To anchor one end of a toothed belt in a slide, its teeth need something to engage that can shift lengthwise with the clamp above while the belt is tightened. The belt is 25 mm wide with 3 mm round teeth (HTD 3M), pulls with up to 510 N, and has the land between its teeth 5.5 mm above the floor of a tunnel 38 mm wide; the clamp starts 40.5 mm from the slide's middle and sends down four M3 screws, 46.5 and 58.5 mm along and 15 mm either side, whose tips end 0.3 mm above that floor. Two are used in each axis, or 4,000 a year.

Nine grooves share the 510 N, which is 57 N for each belt tooth. With a short margin at both ends that makes the plate 28.5 mm long.

The grooves run straight across the belt, so I extrude the plate in that direction, in 6063-T6, with the teeth already in its section. A saw cut every 37.6 mm then gives finished plates, and no tooth has to be milled. The groove tips are rounded to 0.25 mm so that they don't cut the belt.

The plate is 5.3 mm thick and leaves 0.2 mm over the tunnel's floor, so it slides freely when the belt is drawn tight. The four M3 threads go right through it and lie outside the belt's edges. They are drilled from the smooth side, in a jig.

The part in CadQuery (millimetres):

```python
"""Toothed plate; x from the slide's middle, and the tunnel's floor lies at z = 31."""

import math
import cadquery as cq

SIDES = (1, -1)
TUNNEL_W, TUNNEL_Z = 38, 31  # between the ribs, for the belt clamps
BELT_PITCH = 3
BELT_LAND = 0.38
TEETH = 28
FEED = TEETH * BELT_PITCH  # a turn
PITCH_R = FEED / (2 * math.pi)
GROOVE_DEEP, GROOVE_R, GROOVE_FLANK, TIP_R = 1.28, 0.92, 9, 0.25  # HTD 3M groove: round root, flank angle, rounded tips
AXLE_Z = 23.5
BELT_Z = AXLE_Z + PITCH_R
CLAMP_W = TUNNEL_W - 0.4
CLAMP_Z0 = TUNNEL_Z + 0.2
CLAMP_X0 = 40.5
CLAMP_TEETH = 9
CLAMP_SCREWS = [(x, side * 15) for x in (46.5, 58.5) for side in SIDES]


def belt_groove():
    """One groove for a tooth of the belt, open toward +z, with its mouth on z = 0."""
    flank = math.radians(GROOVE_FLANK)
    x, z = GROOVE_R * math.cos(flank), GROOVE_R - GROOVE_DEEP - GROOVE_R * math.sin(flank)
    mouth = x - z * math.tan(flank)
    return (
        cq.Workplane("XZ")
        .moveTo(x, z)
        .lineTo(mouth, 0)
        .lineTo(-mouth, 0)
        .lineTo(-x, z)
        .threePointArc((0, -GROOVE_DEEP), (x, z))
        .close()
        .extrude(CLAMP_W / 2, both=True)
    )


def toothed_plate():
    """The toothed plate, without its screw holes."""
    top = BELT_Z - BELT_LAND
    length = CLAMP_TEETH * BELT_PITCH
    groove = belt_groove().val()
    grooves = (
        cq.Workplane("XY", origin=(CLAMP_X0 + length / 2, 0, top))
        .rarray(BELT_PITCH, 1, CLAMP_TEETH, 1)
        .eachpoint(lambda loc: groove.moved(loc))
    )
    tips = cq.selectors.BoxSelector(
        (CLAMP_X0, -1, top - 0.01), (CLAMP_X0 + length, 1, top + 0.01)
    )
    return (
        cq.Workplane("XY", origin=(CLAMP_X0 - 1, 0, CLAMP_Z0))
        .box(length + 1.5, CLAMP_W, top - CLAMP_Z0, centered=(False, True, False))
        .edges("|Y")
        .fillet(0.3)
        .cut(grooves)
        .edges("|Y")
        .edges(tips)
        .fillet(TIP_R)
    )


plate = (
    toothed_plate()
    .copyWorkplane(cq.Workplane("XY", origin=(0, 0, BELT_Z)))
    .pushPoints(CLAMP_SCREWS)
    .hole(3)
)

result = plate
```
